- Needed: 3,000 a year, plus 3,000 of the opposite hand.
- Job: joins a rack panel's front plate to a rear bar that carries cables. Datum: the plate's front face, its lower edge, and the arm's outer face.
- Plate: 1.52 mm steel, 43.6 mm high, with top and bottom edges folded back 10 mm deep, inner radius 1.5. The folds end flush with the arm's outer face. The nearest coupler opening starts 19.6 mm inboard. The joint is permanent.
- Bar: an end tab inside the arm, 116 to 146 mm deep and 2 to 14 mm high, with two M3 threads 125 and 141 mm deep, 7 mm high. Screws enter from outside.
- Load: 25 N down, 134 mm deep.
- Room: 170 mm deep, 43.6 mm high. Hands must reach the couplers' rear ends.
- Indoors, in a rack.

One laser-cut flat of 1.52 mm DC01 serves both hands: the foot is folded one way or the other. The foot is 15 mm wide, room enough for two spot welds, and stops 4.6 mm short of the nearest opening. It starts 3.5 mm inside the plate's edges, clear of the bends there.

Behind the foot the web widens into heels between the folds. The lower one rests on its fold; the upper has 0.4 mm of play, so the arm can enter. Both are tacked, and the upper tack keeps the load from peeling the foot off.

From 18 to 80 mm deep the top edge slopes down to 20 mm, which opens the side for hands. The tail's 18.5 mm height is the most stressed section of the web: 25 N x 54 mm/86.5 mm³ = 16 MPa. Its rear corners are rounded to 4 mm. The 3.6 mm holes give the M3 screws some adjustment.

CAD program (CadQuery, mm):

```python
"""Left arm. Outer face on z = 0, x rearward, y up; the foot turns inward."""

import math

import cadquery as cq

SHEET, BEND_R = 1.52, 1.5
BEND = SHEET + BEND_R
PANEL_H = 43.6
DEPTH, TAIL_FROM, TAIL_TOP, TAIL_R = 150, 80, 20, 4
SHOULDER_FROM, SHOULDER_TO, CORNER_R = 10.5, 18, 0.75
FOOT_W, FOOT_INSET, HEEL, HEEL_PLAY = 15, 3.5, 6.5, 0.4  # welded foot, and heels between the plate's folds
BAR_SCREW_HOLE, BAR_SCREW_SPAN, BAR_SCREW_Z = 3.6, 16, 7
BAR_W = 34
BAR_Y = DEPTH - BAR_W / 2


def fold_section(plane, height):
    """Section of a right-angle bend and its flange; the outer corner lies at the origin."""
    outer_mid = BEND - BEND * math.sqrt(0.5)
    inner_mid = BEND - BEND_R * math.sqrt(0.5)
    return (
        plane.moveTo(BEND, 0)
        .threePointArc((outer_mid, outer_mid), (0, BEND))
        .lineTo(0, height)
        .lineTo(SHEET, height)
        .lineTo(SHEET, BEND)
        .threePointArc((inner_mid, inner_mid), (BEND, SHEET))
        .close()
    )


def arm_web(front):
    """The arm's web from the depth `front` back to the tail, with its two screw holes."""
    low, high, under_fold = FOOT_INSET, PANEL_H - FOOT_INSET, PANEL_H - SHEET - HEEL_PLAY
    web = (
        cq.Workplane("XY")
        .polyline([
            (front, low), (HEEL, low), (HEEL, SHEET), (DEPTH, SHEET), (DEPTH, TAIL_TOP), (TAIL_FROM, TAIL_TOP),
            (SHOULDER_TO, PANEL_H), (SHOULDER_FROM, PANEL_H), (SHOULDER_FROM, under_fold), (HEEL, under_fold),
            (HEEL, high), (front, high),
        ])
        .close()
        .extrude(SHEET)
    )
    web = web.edges("|Z").edges("not (<X or >X)").fillet(CORNER_R)
    web = web.edges("|Z").edges(">X").fillet(TAIL_R)
    screw_holes = (
        cq.Workplane("XY")
        .center(BAR_Y, BAR_SCREW_Z)
        .rarray(BAR_SCREW_SPAN, 1, 2, 1)
        .circle(BAR_SCREW_HOLE / 2)
        .extrude(SHEET)
    )
    return web.cut(screw_holes)


foot = fold_section(
    cq.Workplane("XZ", origin=(SHEET, FOOT_INSET, 0)), FOOT_W
).extrude(-(PANEL_H - 2 * FOOT_INSET))

result = arm_web(SHEET + BEND).union(foot)
```
